- Closes the service window in the top of a spindle's aluminium rear cover. It comes off whenever sensors are set.
- Cover: top flat 76 mm wide, with a 45° chamfer on each side and 2 mm corner radii.
- Threads: two M4 in each chamfer, 22.6 mm down the slope from the corner. Lengths run rearward from the front pair; the rear pair is at 64 mm.
- Window: 112 mm wide as seen from above, so it cuts into both chamfers; from 3 to 61 mm.
- Air block: 32 mm wide and 28 mm long, centred on the top at 23 mm, standing up through the plate. It moves 1 mm rearward at each tool change and must not touch. A rubber apron under the plate narrows the gap to 0.1 mm at each side and 1.1 mm at each end.
- Fan air inside at slight pressure, wood dust outside.
- Made 1,500 times a year.

Since the window runs into the chamfers, the plate wraps over them: a 76 mm top and two 30 mm legs, bent down by 45°. The legs end about 4.5 mm beyond the window. Lengthwise the plate is 76 mm, so it laps 9 mm over each end.

There is hardly any load, and thin sheet is enough: 1.21 mm DC01, laser-cut, bent twice and powder coated. The bends also stiffen it against drumming. Their inside radius follows the cover's corners, so the plate lies flat on all three faces.

The opening for the air block is 35 × 32 mm. That leaves 1.5 mm at each side and 2 mm at each end, of which 1 mm remains when the block has moved. The four screw holes are 4.8 mm for M4, which takes up errors from the bends. They lie far from the bends and 6 mm from the plate's ends.

CAD program (FreeCAD, mm):

```python
"""Access plate.

z runs rearward from the plate's front end, 6 mm ahead of the front pair of screws.
y runs up from the spindle's axis, 70 mm below the cover's top flat; x = 0 is the middle.
PLATE_AT (the plate's front end) and PORTS_AT (the air block's middle) count from the shaft's front end.
"""

import math
import FreeCAD as App
import Part
from FreeCAD import Vector

WIDTH = 140
FLAT_W = 76
CORNER_R = 2
HALF = WIDTH / 2
PLATE_AT, PLATE_L, PLATE_T, PLATE_LEG, PLATE_EDGE = 385, 76, 1.21, 30, 6
FLOAT = 1
PORTS_AT = 414
BLOCK_W = 32
BLOCK_L = 28
PLATE_OPENING = (BLOCK_W + 3, BLOCK_L + 2 * FLOAT + 2, 1)

CHAMFER_R = (HALF + FLAT_W / 2) / math.sqrt(2)
PLATE_SCREWS = [(a, z) for a in (45, 135) for z in (PLATE_EDGE, PLATE_L - PLATE_EDGE)]
SCREW_HOLE_D = 4.8


def upright_edges(shape, y):
    return [e for e in shape.Edges
            if e.BoundBox.ZLength > PLATE_L / 2 and abs(e.CenterOfMass.y - y) < 0.01]


# Bent profile with sharp corners, inner side first
reach = PLATE_LEG / math.sqrt(2)
shift = PLATE_T / math.sqrt(2)
outer_x = FLAT_W / 2 + PLATE_T * math.tan(math.radians(22.5))
points = [
    Vector(-FLAT_W / 2 - reach, HALF - reach, 0),
    Vector(-FLAT_W / 2, HALF, 0),
    Vector(FLAT_W / 2, HALF, 0),
    Vector(FLAT_W / 2 + reach, HALF - reach, 0),
    Vector(FLAT_W / 2 + reach + shift, HALF - reach + shift, 0),
    Vector(outer_x, HALF + PLATE_T, 0),
    Vector(-outer_x, HALF + PLATE_T, 0),
    Vector(-FLAT_W / 2 - reach - shift, HALF - reach + shift, 0),
]
profile = Part.Face(Part.makePolygon(points + points[:1]))
plate = profile.extrude(Vector(0, 0, PLATE_L))

# Concentric bends
plate = plate.makeFillet(CORNER_R, upright_edges(plate, HALF))
plate = plate.makeFillet(CORNER_R + PLATE_T, upright_edges(plate, HALF + PLATE_T))

# Opening for the ports
open_w, open_l, open_r = PLATE_OPENING
opening = Part.makeBox(open_w, 3 * PLATE_T, open_l,
                       Vector(-open_w / 2, HALF - PLATE_T, PORTS_AT - PLATE_AT - open_l / 2))
opening = opening.makeFillet(open_r, [e for e in opening.Edges if e.BoundBox.YLength > PLATE_T])

# Screw holes, square to the slanted legs
holes = []
for angle, z in PLATE_SCREWS:
    out = Vector(math.cos(math.radians(angle)), math.sin(math.radians(angle)), 0)
    start = out * (CHAMFER_R - PLATE_T) + Vector(0, 0, z)
    holes.append(Part.makeCylinder(SCREW_HOLE_D / 2, 3 * PLATE_T, start, out))

result = plate.cut([opening] + holes)
Part.show(result)
```
